Between a chair's rear leg and the end of its seat rail is a gap of 10.5 mm, left so that the rail can be unscrewed forward of it. This piece fills the gap in use and comes out sideways when the seat is changed. On the leg side it meets a flat steel ring, 11.9 mm outside and 8.2 mm inside; on the rail side, a flat 14 mm steel flange with the same hole. A screw with a plain 8 mm shank runs through all three and clamps them with 8.3 kN. The rail's 600 N of shear crosses the joint. The piece is in plain view indoors, and 6,000 are needed a year.

Clamping force decides the material. On the leg's ring the pressure is 8,300 / 58.4 mm² = 142 MPa, which steel holds without creeping and a plastic spacer would not. I use S355 bar, turned, drilled and parted in one chucking, then tumbled and chromed, as it shows.

The length is 10.5 mm, to fill the gap. The 8.2 mm bore runs close on the 8 mm shank, so the screw also acts as a dowel.

On the leg side the body is 17 mm across and 7.5 mm long, which covers the whole ring. On the rail side a neck 3 mm long matches the 14 mm flange. The body's edge beside the neck has a 0.5 mm chamfer. Nothing holds the collar but the clamp, so it drops out once the screw is withdrawn.

The model, in OpenSCAD:

```openscad
// Rail collar. Its face on z = 0 bears on the leg's bush, its neck on the rail's nut.

$fn = 96;

LEAD_IN = 0.5;
COLLAR_D = 17;
COLLAR_L = 7.5;
COLLAR_NECK_D = 14;
COLLAR_NECK_L = 3;
SHANK_HOLE_D = 8.2;

eps = 0.01;

module collar() {
    difference() {
        rotate_extrude()
            polygon([
                [0, 0],
                [COLLAR_D / 2, 0],
                [COLLAR_D / 2, COLLAR_L - LEAD_IN],
                [COLLAR_D / 2 - LEAD_IN, COLLAR_L],
                [COLLAR_NECK_D / 2, COLLAR_L],
                [COLLAR_NECK_D / 2, COLLAR_L + COLLAR_NECK_L],
                [0, COLLAR_L + COLLAR_NECK_L]
            ]);
        translate([0, 0, -eps])
            cylinder(d = SHANK_HOLE_D, h = COLLAR_L + COLLAR_NECK_L + 2 * eps);
    }
}

collar();
```
